If a module isn't locked in its shelf, the technician has to see it. Design the indicator that rides on the locking bolt.

The bolt ends in a flat tail, 3 mm front to rear and 1.5 high, beyond a shoulder; 0.4 mm radii join the tail's front and rear edges to it. Datum: the shoulder, on the tail's centreline, bolt locked; t runs along the tail away from the shoulder. A coil spring of 5.2 mm outside diameter surrounds the tail and pushes toward the shoulder with 7 to 13 N; your piece sits between them. Unlocking moves the bolt 3.7 mm along t.

The window is 10.5 mm below the tail, spans t 3.1 to 5.9 and is 4 high. Its rear face is 19.2 ahead of the tail. On the way, 13.8 to 14.8 ahead, is a slot in a steel plate: t -0.3 to 6.5, 4.6 high, level with the window.

Nothing may show when locked. 200,000 a year, flame-retardant.

Colour and a bent path to the window make this a moulding: matt black PC-ABS, V0 grade, in a plain two-plate mould, with red printed only on the arm's end.

It is a flat L, 2.5 mm thick. Locked, it fills t 0 to 2.5 and stays 0.6 mm short of the window. Unlocked, it fills 3.7 to 6.2 and covers 2.2 of the window's 2.8 mm, of which 1.2 is red.

Red all over, the piece would fail the need that nothing shows when locked. Its end would show from beyond 45 degrees, and its side is worse. The arm's side runs back some 22 mm, only 0.6 mm beside the window: from the spring's side it would show red at about 2 degrees off square and fill the window from 8. So the piece is black, and the red is a pad print on the flat of the arm's end, from t 0 to 1.2 and 2.8 high, over white, as red alone is dull on black. It stays off the end's rounded corners, which lie deeper and could be seen.

The end can lie 1.0 mm behind the window: 0.6, plus 0.3 when the arm turns down and 0.1 for the hole's play. Even then, locked, the red could be seen only from beyond 62 degrees, and the window's 1.6 mm wall ends all sight at 60. The print's edge may stray 0.1 mm. Red to t 1.8 would show from 52 degrees.

The upright part is 7 mm wide, so the 5.2 mm spring seats fully on it. A 3.2 x 1.7 hole slides over the tail with 0.1 mm a side. The spring holds the piece against the shoulder, so it needs no clip. The flat tail alone would let it turn 4 degrees, or 1 mm at the plate; the plate's slot stops it after 0.3 mm, which leaves the arm's end at most about 0.4 mm high or low in the window.

Sharp front and rear rims on the hole would meet the radii at the tail's root and hold the piece about 0.1 mm off the shoulder. Both rims have a 0.4 mm chamfer on the shoulder's side, which clears the radii.

The arm is 4 high, the same as the window, and has 0.3 mm above and below in the plate's slot. It ends 18.6 ahead of the tail, 0.6 behind the window, close enough to be seen at an angle without rubbing.

CAD program (CadQuery, mm):

```python
"""Latch flag. It rides on the tail of the catch, which is the locking bolt, and shows in the panel's window while the catch is not out.

About the tail: x forward, y up. z = 0 is the face under the spring, and z runs toward the shoulder, against t: locked, t = 2.5 - z.

Matt black; only the flat of the arm's end is printed red, from z = 1.3 to 2.5.
"""

import math

import cadquery as cq

HEIGHT = 40.8
LENGTH = 265
MIDDLE = HEIGHT / 2
PANEL_DEEP = 6
PANEL_WALL = 1.6
DRAFT = 1
PANEL_Y = LENGTH + PANEL_DEEP
RAIL_PITCH = 21
RAIL_Z = (MIDDLE - RAIL_PITCH / 2, MIDDLE + RAIL_PITCH / 2)
CATCH_T = 1.5
CATCH_Z = RAIL_Z[1]
TAIL = 3
TAIL_Y = 250.2
CHAMFER = 0.4  # clears the radii at the tail's root
FLAG_T, FLAG_W, FLAG_ARM, FLAG_END = 2.5, 7, 4, PANEL_Y - PANEL_WALL - 0.6

half, low = FLAG_W / 2, MIDDLE - CATCH_Z - FLAG_ARM / 2
outline = (
    cq.Sketch()
    .polygon([
        (-half, half),
        (-half, low),
        (FLAG_END - TAIL_Y, low),
        (FLAG_END - TAIL_Y, low + FLAG_ARM),
        (half, low + FLAG_ARM),
        (half, half),
        (-half, half),
    ])
    .vertices()
    .fillet(0.6)
)

# The tail's hole widens toward the shoulder by the draft, and its front and rear rims are chamfered there
widen = 2 * FLAG_T * math.tan(math.radians(DRAFT))
hole = (
    cq.Workplane("XY")
    .rect(TAIL + 0.2, CATCH_T + 0.2)
    .workplane(offset=FLAG_T - CHAMFER)
    .rect(TAIL + 0.2 + widen * (1 - CHAMFER / FLAG_T), CATCH_T + 0.2 + widen * (1 - CHAMFER / FLAG_T))
    .workplane(offset=CHAMFER)
    .rect(TAIL + 0.2 + widen + 2 * CHAMFER, CATCH_T + 0.2 + widen)
    .loft(ruled=True)
)

flag = cq.Workplane("XY").placeSketch(outline).extrude(FLAG_T, taper=DRAFT).cut(hole)

result = flag
```
